A heater block at up to 200 °C hangs under the shelf of an aluminium slider, and this piece between them must keep the heat from the slider's ball bushes and hold the block parallel to the tape. Measured out from the pockets' line and down from the shelf, the block is 50 mm long, reaches from 6.8 to 22 mm, and has its top face 12 mm down, with two M4 threads 26 mm apart at 17.5 mm, each drawn up with a steady 150 N through a 9 mm washer. The shelf has slots for M4 screws at 18 mm, one central and one 25 mm to each side, which let the whole stack shift 1.5 mm either way across the tape, as far as the slider's wall at 27.5 mm; the blade under the block pushes up with 70 N at 4 mm, 66 mm are free along the tape, and 80 are needed a year.

PEEK stands 200 °C, insulates and can be milled, so 80 a year need no mould. Through 12 mm of it, with the shelf at about 50 °C, the block loses roughly 0.25 W/mK x 0.00076 m² x 150 K / 0.012 m = 2.4 W.

Two rims, 1.5 mm deep, run along the underside and take the block between them with 0.03 mm of play on each side, which keeps it in line with the piece. The piece itself can turn about 3° in the shelf's slots, so its gap to the slider's wall must be set alike at both ends before the shelf's screws are tightened; the block then lies parallel to the tape.

The block's screws sit in 10 mm counterbores, 7 mm deep, with 5 mm of plastic under the washers. The pressure there is 150 / (π/4 x (9² - 4.5²)) = 3.1 MPa, low enough to limit creep in the heat. Three M4 threads take the shelf's screws.

The piece is 62 mm long and reaches from 2.5 to 26 mm out. The blade's push at 4 mm thus falls within its seat and does not lever it off the shelf, and at full shift, 26 + 1.5 = 27.5 mm, it just meets the slider's wall.

The model, in build123d:

```python
"""Insulator."""

from functools import cache
from build123d import *

UP = (0, 0, 1)
LEFT = (-1, 0, 0)
RIGHT = (1, 0, 0)
FRONT = (0, -1, 0)
BACK = (0, 1, 0)
BELOW = (Align.CENTER, Align.CENTER, Align.MAX)
CUT = Mode.SUBTRACT
DRILL_POINT = 0.3  # of 118 degrees, in diameters
CLEAR = {3: 3.4, 4: 4.5, 5: 5.5, 6: 6.6, 8: 9, 10: 11}
COUNTERBORE = {3: 6, 4: 8, 5: 10, 6: 11, 8: 15, 10: 17}
SEAL_W = 62
SEAL_INNER = 2.5
SEAL_STEP = 27
SHELF_SCREWS = [(-25, 18), (0, 18), (25, 18)]
INSULATOR_T, BLOCK_SCREWS = 12, [(-13, 17.5), (13, 17.5)]
INSULATOR_SINK, INSULATOR_SINK_D, INSULATOR_RIM, BLOCK_PLAY = 7, 10, 1.5, 0.03
BLOCK_FACE = 6.8
BLOCK_BACK = 22


def seat(point, out):
    """A place at a point, with z along out; y stays upright where it can."""
    across = {LEFT: FRONT, RIGHT: BACK, BACK: LEFT}.get(out, RIGHT)
    return Location(Plane(origin=point, x_dir=across, z_dir=out))


def seats(points, out):
    return [seat(point, out) for point in points]


def level(points, z, out=UP):
    return seats([(x, y, z) for x, y in points], out)


def pair(apart):
    return (-apart / 2, apart / 2)


def block(x0, x1, y0, y1, z0, z1, mode=Mode.ADD):
    """A box between two values on each axis."""
    with Locations(((x0 + x1) / 2, (y0 + y1) / 2, (z0 + z1) / 2)):
        Box(abs(x1 - x0), abs(y1 - y0), abs(z1 - z0), mode=mode)


def drill(places, d, depth, pointed=False):
    with Locations(*places):
        Cylinder(d / 2, depth, align=BELOW, mode=CUT)
        if pointed:
            with Locations((0, 0, -depth)):
                Cone(0, d / 2, DRILL_POINT * d, align=BELOW, mode=CUT)


def tap(places, thread, depth):
    drill(places, thread, depth)


def clear(places, thread, depth, sink=0):
    """Clearance holes, counterbored for cap screws if sink is given."""
    drill(places, CLEAR[thread], depth)
    if sink:
        drill(places, COUNTERBORE[thread], sink)


@cache
def make_insulator():
    """The heater block sits between its two rims."""
    with BuildPart() as insulator:
        block(*pair(SEAL_W), SEAL_INNER, SEAL_STEP - 1, -INSULATOR_T - INSULATOR_RIM, 0)
        block(*pair(SEAL_W), BLOCK_FACE - BLOCK_PLAY, BLOCK_BACK + BLOCK_PLAY, -INSULATOR_T - INSULATOR_RIM, -INSULATOR_T, CUT)
        tap(level(SHELF_SCREWS, 0), 4, INSULATOR_T)
        clear(level(BLOCK_SCREWS, 0), 4, INSULATOR_T)
        drill(level(BLOCK_SCREWS, 0), INSULATOR_SINK_D, INSULATOR_SINK)
    return insulator.part


result = make_insulator()
```
